A rotor guard hangs from a multirotor's arm on a flat bracket, which holds the guard's upper and lower hoops. This cap shuts the hoop into the bracket's groove. Datum: the hoop's axis.

- Hoop: 20 mm round tube, thin-walled and painted.
- Bracket: a half-round groove for the same tube, its face 0.5 mm behind the hoop's axis; M5 threads 16 mm to each side of the axis. The face is 28 mm long along the tube and reaches 23 mm from the axis at its nearer end.
- Load: up to 500 N pulling the hoop straight out of the groove, when someone steps on the guard's edge.
- The guard is taken off for repairs.
- Outdoors; hands pass close by.
- 320 a year.

To grip, the cap must not bottom on the bracket. I hold its face 0.5 mm off the hoop's axis, which with the bracket's own 0.5 mm leaves a 1 mm gap for the screws to close on the tube.

With its top 14 mm from the hoop's axis it has 4 mm of metal over the crown of the hoop. Pulled by 500 N between screws 32 mm apart, that 4 × 20 mm section, less its broken corners, sees about 76 MPa. The screws' own pull comes on top, because the gap stays open: at 0.5 N m each pulls with about 500 N, which keeps the hoop seated under the load and adds 152 MPa. Together that stays below 230 MPa, just under the 240 MPa at which 6061-T6 may yield. So the screws get 0.5 N m and medium thread locker, never the 5 N m or so that is usual for M5: that would bend the cap and could dent the tube. The 20 mm length along the tube, 19 mm of it in contact, spreads the grip on a thin wall and stays within the bracket's 28 mm, and the 44 mm width stays inside its end.

Lying on its side, the whole profile with its half-round seat is milled in one pass round from bar. The two 5.5 mm screw holes are then drilled in a jig. The two outer edges along the tube are rounded at 1.5 mm for hands. All other edges, those of the end faces, the seat and the holes among them, have a 0.5 mm edge break: left sharp, they could cut a passing hand and the hoop's paint.

The model, in FreeCAD:

```python
"""Hoop cap."""

import FreeCAD as App
import Part
from FreeCAD import Vector

CLEAR = {3: 3.4, 4: 4.5, 5: 5.5, 6: 6.6, 8: 9}
HOOP_D = 20
HOOP_CLAMP_T = 20
SPLIT = 0.5
CAP_LEN = 44
CAP_H = 14
CAP_SCREW = 16
EDGE_BREAK = 0.5  # for hands and for the hoop's paint
TOL = 1e-4

HOOP_CAP_HOLES = [
    Part.makeCylinder(CLEAR[5] / 2, CAP_H, Vector(s * CAP_SCREW, CAP_H, 0), Vector(0, -1, 0))
    for s in (-1, 1)
]

part = Part.makeBox(CAP_LEN, CAP_H - SPLIT, HOOP_CLAMP_T, Vector(-CAP_LEN / 2, SPLIT, -HOOP_CLAMP_T / 2))
top_corners = [
    e for e in part.Edges
    if abs(e.CenterOfMass.y - CAP_H) < TOL and abs(e.CenterOfMass.z) < TOL
]
part = part.makeFillet(1.5, top_corners)
part = part.cut(Part.makeCylinder(HOOP_D / 2, HOOP_CLAMP_T, Vector(0, 0, -HOOP_CLAMP_T / 2)))

# along the tube, at the split face and the seat
split_edges = [
    e for e in part.Edges
    if abs(e.CenterOfMass.y - SPLIT) < TOL and abs(e.CenterOfMass.z) < TOL
]
part = part.makeChamfer(EDGE_BREAK, split_edges)

# round both end faces
end_edges = [e for e in part.Edges if abs(abs(e.CenterOfMass.z) - HOOP_CLAMP_T / 2) < TOL]
part = part.makeChamfer(EDGE_BREAK, end_edges)

part = part.cut(HOOP_CAP_HOLES)

# the mouths of the holes
mouths = [e for e in part.Edges if len(e.Vertexes) == 1]
part = part.makeChamfer(EDGE_BREAK, mouths)

result = part
Part.show(result)
```
